- Top of a drone motor's rotor: it joins shaft, magnet ring and propeller, and lets cooling air through.
- Datum: the shaft's collar, 6.8 mm across, on which the part stands; z runs toward the propeller.
- Shaft: 5.03 mm press band above the collar. The shaft ends at z 19.3 and must still take a 6.5 mm propeller hub and a 6.4 mm M5 nut, tightened to 2 N m.
- Steel ring: 32.54 mm bore from z −1.5 to 0.1, pressed on.
- Fourteen magnets, each 21° wide, end at z −1.5 inside the ring, between 14.25 and 16 mm radius. They need even spacing.
- Windings reach z −0.4, out to 12.7 mm radius.
- Torque 0.29 N m; up to 28,900 rpm; must run true.
- 1,600 a year.

The nut's clamp force sets the material. Two N m on M5 gives about 2 kN, which passes through the bell into the collar's narrow rim, some 12 mm² after the chamfer. That is about 170 MPa, so I take 7075-T6.

Running true sets the process. Bore, underside and the 32.6 mm rim are turned in one chucking, then the dome. The floor sits level with the collar, 0.4 mm above the windings, and the propeller seat is at 3.8 mm, which leaves 2.6 mm of shaft beyond the nut.

Milling does the rest. Fifteen vents between 7.2 and 15 mm radius leave spokes 1 mm wide. The torque puts only 290 / 7.2 = 40 N on all of them together, at their inner ends. Fourteen fingers, 1.15 mm wide and 1.5 mm long, reach down between the magnets and space them while the glue sets. Fifteen radial grooves, 0.3 mm deep, help the seat to grip the propeller.

CAD program (build123d, mm):

```python
"""Motor bell. The shaft's collar, the brief's datum, is at z = 17.5 here."""

import math
from build123d import *

TUBE_H = 16
MAGNETS = 14
FINGER_W, FINGER_L, FINGER_D = 1.15, 1.5, 31.9  # the bell's comb, which spaces the magnets
SERRATION = 0.3  # radial V-grooves in the propeller's seat
RING_Z = (7.5, 17.6)
BELL_D, BELL_LIP_BORE, BELL_FLOOR, SEAT_D, SEAT_Z = 32.6, 30.2, 17.5, 13, 21.3
SPOKES, SPOKE_W, VENT_R, VENT_CORNER = 15, 1, (7.2, 15), 0.85
SHAFT_D = 5
BELL_DOME = 17
SIDES = (-1, 1)


def polar(radius, angle):
    return radius * math.cos(math.radians(angle)), radius * math.sin(math.radians(angle))


def bell_vent():
    inner, outer = VENT_R
    with BuildSketch() as vent:
        Circle(outer)
        Circle(inner, mode=Mode.SUBTRACT)
        apex = SPOKE_W / 2 / math.sin(math.pi / SPOKES)
        Polygon((apex, 0), *((apex + x, y) for x, y in (polar(outer, side * 180 / SPOKES) for side in SIDES)), align=None, mode=Mode.INTERSECT)
        fillet(vent.vertices().filter_by(lambda v: abs(v.Y) > 0.1), VENT_CORNER)
    return vent.face()


rim, lip, bore = BELL_D / 2, BELL_LIP_BORE / 2, SHAFT_D / 2
vent = bell_vent()
with BuildPart() as bell:
    with BuildSketch(Plane.XZ):
        with BuildLine():
            Polyline((SEAT_D / 2, SEAT_Z), (bore, SEAT_Z), (bore, BELL_FLOOR + 0.3), (bore + 0.3, BELL_FLOOR), (lip, BELL_FLOOR), (lip, TUBE_H),
                     (FINGER_D / 2, TUBE_H), (rim, TUBE_H + rim - FINGER_D / 2), (rim, RING_Z[1]))
            RadiusArc((rim, RING_Z[1]), (SEAT_D / 2, SEAT_Z), -BELL_DOME)
        make_face()
    revolve(axis=Axis.Z)
    with BuildSketch():
        with PolarLocations(0, SPOKES):
            add(vent)
    extrude(amount=SEAT_Z, mode=Mode.SUBTRACT)
    with BuildSketch(Plane.XY.offset(TUBE_H)):
        with PolarLocations(lip, MAGNETS):
            Rectangle(4, FINGER_W)
        Circle(FINGER_D / 2, mode=Mode.INTERSECT)
        Circle(lip, mode=Mode.SUBTRACT)
    extrude(amount=-FINGER_L)
    with PolarLocations(SEAT_D / 2 - 1, SPOKES), Locations(Pos(0, 0, SEAT_Z) * Rot(45, 0, 0)):
        Box(SEAT_D / 2, SERRATION * math.sqrt(2), SERRATION * math.sqrt(2), mode=Mode.SUBTRACT)

result = bell.part
```
